- End cover of an oil-filled underwater thruster. Behind it a spring and piston push on a rolling diaphragm, which keeps the oil slightly above sea pressure.
- Datum: the joint face with the thruster's tail, 73.5 across.
- Diaphragm: its rim is clamped at the joint; its fold rolls in a bore of 44.
- Piston: 36 across; its skirt stands 8.5 outside the joint face and must be able to move 5 further out.
- Spring: 22 across, 13.5 long as fitted, from the joint face outward; 31 N.
- Tail: three M3 threads on a 56 circle.
- The sea must reach the spring side freely, down to 100 m.
- Sixty a year.

With the sea on both faces, depth puts no load on the cover. It carries the 31 N spring and the clamping of the diaphragm's rim, so acetal is strong enough. It can't corrode and gives the diaphragm a smooth bore to roll in.

It is turned from bar. The 44 mm bore is 13.5 deep, which is both the spring's fitted length and exactly the room the piston needs: 8.5 plus 5 mm. A floor of 2.5 mm closes it. A 5 mm hole in the middle lets the sea in and out.

Outside, it tapers from 73.5 mm at the joint to 64 mm, for a clean flow. The smaller end still leaves a flat seat for the three M3 screw heads. Beside each 3.4 mm hole there are 4.3 mm of wall towards the bore and 2.3 mm outside.

The part in FreeCAD (millimetres):

```python
"""Tail cover. z = 0 is its outer end and z points into the thruster; the joint face lies at z = 16."""

import FreeCAD as App
import Part
from FreeCAD import Vector
from math import cos, radians, sin

CLEAR = {3: 3.4, 4: 4.5, 5: 5.5, 6: 6.6, 8: 9.0}  # ISO 273, medium


def polar(r, angle, z=0):
    return Vector(r * cos(radians(angle)), r * sin(radians(angle)), z)


UP = Vector(0, 0, 1)
THIRDS = (0, 120, 240)
TAIL_D = 64
TAIL_JOINT_D = 73.5
TAIL_Z = 16
TAIL_PCD = 56
CYLINDER_D = 44
SPRING_Z = 2.5
EDGE_R = 1
BORE_CHAMFER = 0.5


def half_section():
    r, bore_r = TAIL_D / 2, CYLINDER_D / 2
    arc_start = Vector(r - EDGE_R, 0, 0)
    arc_mid = Vector(r - EDGE_R + EDGE_R * sin(radians(45)), 0, EDGE_R - EDGE_R * cos(radians(45)))
    arc_end = Vector(r, 0, EDGE_R)
    edge_round = Part.Arc(arc_start, arc_mid, arc_end).toShape()
    sides = Part.makePolygon([
        arc_end,
        Vector(r, 0, 5),
        Vector(TAIL_JOINT_D / 2, 0, TAIL_Z - 1),
        Vector(TAIL_JOINT_D / 2, 0, TAIL_Z),
        Vector(bore_r + BORE_CHAMFER, 0, TAIL_Z),
        Vector(bore_r, 0, TAIL_Z - BORE_CHAMFER),
        Vector(bore_r, 0, SPRING_Z),
        Vector(0, 0, SPRING_Z),
        Vector(0, 0, 0),
        arc_start,
    ])
    return Part.Face(Part.Wire([edge_round] + sides.Edges))


def turn(section):
    """Revolves a half section about Z."""
    return section.revolve(Vector(0, 0, 0), UP, 360)


def make_tail_cover():
    holes = [Part.makeCylinder(CLEAR[3] / 2, TAIL_Z + 2, polar(TAIL_PCD / 2, a + 30, -1), UP) for a in THIRDS]
    sea_hole = Part.makeCylinder(5 / 2, SPRING_Z + 2, Vector(0, 0, -1), UP)
    return turn(half_section()).cut(holes + [sea_hole])


result = make_tail_cover()
Part.show(result)
```
